- Closes the rear right corner of a mower's painted sheet body and carries a lamp.
- Datum: on the ground, midway between the wheels. Points are given as x forward, distance out to the right, and height, in mm over the outer skin.
- The side sheet ends at x = -530, 333 out, from 282 to 407 high.
- The top sheet's edge runs from there at 407 high to 274 out, then to (-436, 181, 415).
- The sill's edge runs at 282 high to 274 out, then to (-436, 181, 149).
- A removable rear panel ends beside the line between those two last points.
- These neighbours are 1.2 mm thick.
- The lamp, 118 x 32 mm, stands upright and faces rearward at (-530, 303, 344). Its two 2.9 mm tapping screws are 106 mm apart, and its lead's sleeve is 7.6 mm thick.
- Hands reach this corner; 150 a year.

Two flat faces fill this gap: an upright one for the lamp, and a slanted one that runs in to the rear panel. They meet in a bend of 45 degrees along a visible edge 125 mm long. Cut as one blank and folded there, they need no weld on that edge and nothing to grind flush.

The sheet is 1.2 mm DC01, which folds cleanly and matches the neighbours, so the corner welds heat both sides alike. The edges at the top, side and sill stand back just enough to meet those sheets corner to corner. The fold ends 0.6 mm short of its corners, and welding closes these reliefs.

The lamp face has two 2.2 mm pilot holes for the tapping screws and an 8 mm hole for the sleeve. Cut edges longer than 8 mm are broken 0.3 mm on both faces, except at the roots of the welds, which stay sharp.

The model, in CadQuery:

```python
"""Right tail corner."""

import math
import cadquery as cq

SHEET = 1.2
SHELL_BEND, RELIEF = 2, 0.6  # inside radius; corner relief
SEAM_GAP = 0.05
EDGE_BREAK = 0.3  # of the cut edges that a hand meets; reliefs and pilot holes are too short for it
HALF_WIDTH = 333
ROOF_Z = 421
TAIL_CREASE_X, TAIL_X, TAIL_Y, TAIL_TOP_Z, TAIL_LOW_Z = -366, -530, 274, 407, 282
PANEL_X, PANEL_Y, PANEL_LOW_Z = -436, 181, 149
LAMP_PITCH = 106
REAR_LAMP = (303, 344)

# Outward normals of the facets
LAMP_FACE = cq.Vector(-1, 0, 0)
HAUNCH = cq.Vector(PANEL_Y - TAIL_Y, TAIL_X - PANEL_X, 0).normalized()
TAIL = cq.Vector(TAIL_TOP_Z - ROOF_Z, 0, TAIL_CREASE_X - TAIL_X).normalized()
SILL = cq.Vector(PANEL_LOW_Z - TAIL_LOW_Z, 0, TAIL_X - PANEL_X).normalized()
FLANK = cq.Vector(0, 1, 0)


def between(x, a, b):
    """The height at x of the line through a and b."""
    return a[1] + (b[1] - a[1]) * (x - a[0]) / (b[0] - a[0])


def seam(n, m):
    """How far a facet stands back from its neighbour to make an open corner for the weld."""
    return SHEET * math.tan(n.getAngle(m) / 2) + SEAM_GAP


def make_tail_corner_left(edge=EDGE_BREAK):
    outer = SHELL_BEND + SHEET
    setback = outer * math.tan(LAMP_FACE.getAngle(HAUNCH) / 2)
    fold = (TAIL_X, TAIL_Y, 0)

    # Lamp face, with the hole for the lamp's lead and pilots for its two screws
    lamp_top = TAIL_TOP_Z - seam(LAMP_FACE, TAIL)
    lamp_low = TAIL_LOW_Z + seam(LAMP_FACE, SILL)
    lamp_side = TAIL_Y - HALF_WIDTH + seam(LAMP_FACE, FLANK)
    lamp_y, lamp_z = TAIL_Y - REAR_LAMP[0], REAR_LAMP[1]
    lamp_face = (
        cq.Workplane(cq.Plane(fold, (0, -1, 0), LAMP_FACE))
        .polyline([(lamp_side, lamp_low), (-setback, lamp_low), (-setback, lamp_top), (lamp_side, lamp_top)])
        .close()
        .extrude(-SHEET)
        .pushPoints([(lamp_y, lamp_z)])
        .hole(8)
        .edges("(<X and (not <Y)) or %CIRCLE")
        .chamfer(edge)
        .pushPoints([(lamp_y, lamp_z - LAMP_PITCH / 2), (lamp_y, lamp_z + LAMP_PITCH / 2)])
        .hole(2.2)
    )

    # Haunch, from the fold to the panel
    length = math.hypot(PANEL_X - TAIL_X, PANEL_Y - TAIL_Y)
    panel_top = between(PANEL_X, (TAIL_CREASE_X, ROOF_Z), (TAIL_X, TAIL_TOP_Z))
    drop = seam(HAUNCH, TAIL) * math.hypot(length, panel_top - TAIL_TOP_Z) / length
    lift = seam(HAUNCH, SILL) * math.hypot(length, PANEL_LOW_Z - TAIL_LOW_Z) / length
    haunch_top = between(setback, (0, TAIL_TOP_Z), (length, panel_top)) - drop
    haunch_low = between(setback, (0, TAIL_LOW_Z), (length, PANEL_LOW_Z)) + lift
    haunch = (
        cq.Workplane(cq.Plane(fold, (PANEL_X - TAIL_X, PANEL_Y - TAIL_Y, 0), HAUNCH))
        .polyline([(setback, haunch_low), (length, PANEL_LOW_Z + lift), (length, panel_top - drop), (setback, haunch_top)])
        .close()
        .extrude(-SHEET)
    )
    haunch = (
        haunch.faces(cq.selectors.DirectionMinMaxSelector(HAUNCH))
        .edges("not <X")
        .add(haunch.edges(">X"))
        .chamfer(edge)
    )

    # The bend ends short of the corners
    bend_low = max(lamp_low, haunch_low) + RELIEF
    bend_top = min(lamp_top, haunch_top) - RELIEF
    middle = (LAMP_FACE + HAUNCH).normalized()

    def on_bend(way, radius):
        return way.x * radius, way.y * radius

    bend = (
        cq.Workplane("XY", origin=(TAIL_X + outer, TAIL_Y + setback, bend_low))
        .moveTo(*on_bend(LAMP_FACE, outer))
        .threePointArc(on_bend(middle, outer), on_bend(HAUNCH, outer))
        .lineTo(*on_bend(HAUNCH, SHELL_BEND))
        .threePointArc(on_bend(middle, SHELL_BEND), on_bend(LAMP_FACE, SHELL_BEND))
        .close()
        .extrude(bend_top - bend_low)
    )
    return haunch.union(bend).union(lamp_face)


piece = make_tail_corner_left()

result = piece.mirror("XZ")
```
